Both legs of a walking toy hang on two parallel pins, which makes 200,000 pins a year. Each pin passes through the gearbox in the middle and one link on either side. From the toy's centre plane, the gearbox's bosses end at 18.8 mm and the links' eyes run from 19 to 35 mm, on both sides. The eyes have 5.08 mm bores and swing 6.9° each way at 47 cycles a minute. The bores in the gearbox have ribs that stand 4.92 mm apart across the hole and are meant to be flattened. A child's sideways pull on a foot puts up to 4.5 N·m of bending into one pin where it leaves the gearbox. The legs must not slide off, and assembly is from one side only.

The bores call for a 5 mm pin: 0.08 mm of play in the links, and a firm grip on the gearbox's ribs. Bending is the hard case. 4.5 N·m on a section of 12.3 mm³ gives about 370 MPa if the pin carries it all, near the yield of drawn low-carbon wire, so this needs a pull test.

At 200,000 a year the pin is headed from C10C wire. The head, 7.6 mm across and 1.3 thick, holds one leg. The other end has a groove 4 mm in diameter and 0.8 wide for an E-clip, with its near edge 70.4 mm from the head. That leaves about 0.2 mm at each eye. The groove lies outside the links, where there is hardly any bending.

The pin is 72.6 mm long under the head. Its end is tapered so it finds the bores and flattens the ribs without shaving them.

The model, in build123d:

```python
"""Hip pin. Z = 0 is the underside of its head, 35.2 mm from the toy's centre plane; the shank runs toward -Z."""

from build123d import *

HIP_CLIP = (4, 9, 0.7)
LEG_X = 27
HUB_L = 16
HIP_D = 5
HIP_END_X = LEG_X + HUB_L / 2 + 0.2
HIP_PIN_L, HIP_GROOVE = 2 * HIP_END_X + 2.2, (-2 * HIP_END_X - HIP_CLIP[2] - 0.1, -2 * HIP_END_X)  # one pin runs through both legs
HIP_PIN = [(0, -HIP_PIN_L), (HIP_D / 2 - 0.4, -HIP_PIN_L), (HIP_D / 2, 0.6 - HIP_PIN_L), (HIP_D / 2, 0), (3.8, 0), (3.8, 1), (3.5, 1.3), (0, 1.3)]


def turned(profile, place=Location()):
    """A profile of (radius, height) points, revolved about the Z of a place."""
    face = Face(Wire.make_polygon([(0.6 * r, 0.8 * r, h) for r, h in profile]))
    return Solid.revolve(face, 360, Axis.Z).moved(place)


def rod(place, d, h0, h1, draft=0.0):
    """A cylinder of diameter d at h0; with draft it narrows toward h1."""
    return turned([(0, h0), (d / 2, h0), (d / 2 - draft * abs(h1 - h0), h1), (0, h1)], place)


with BuildPart() as pin:
    add(turned(HIP_PIN))
    add(rod(Location(), HIP_D + 1, *HIP_GROOVE) - rod(Location(), HIP_CLIP[0], *HIP_GROOVE), mode=Mode.SUBTRACT)

result = pin.part
```
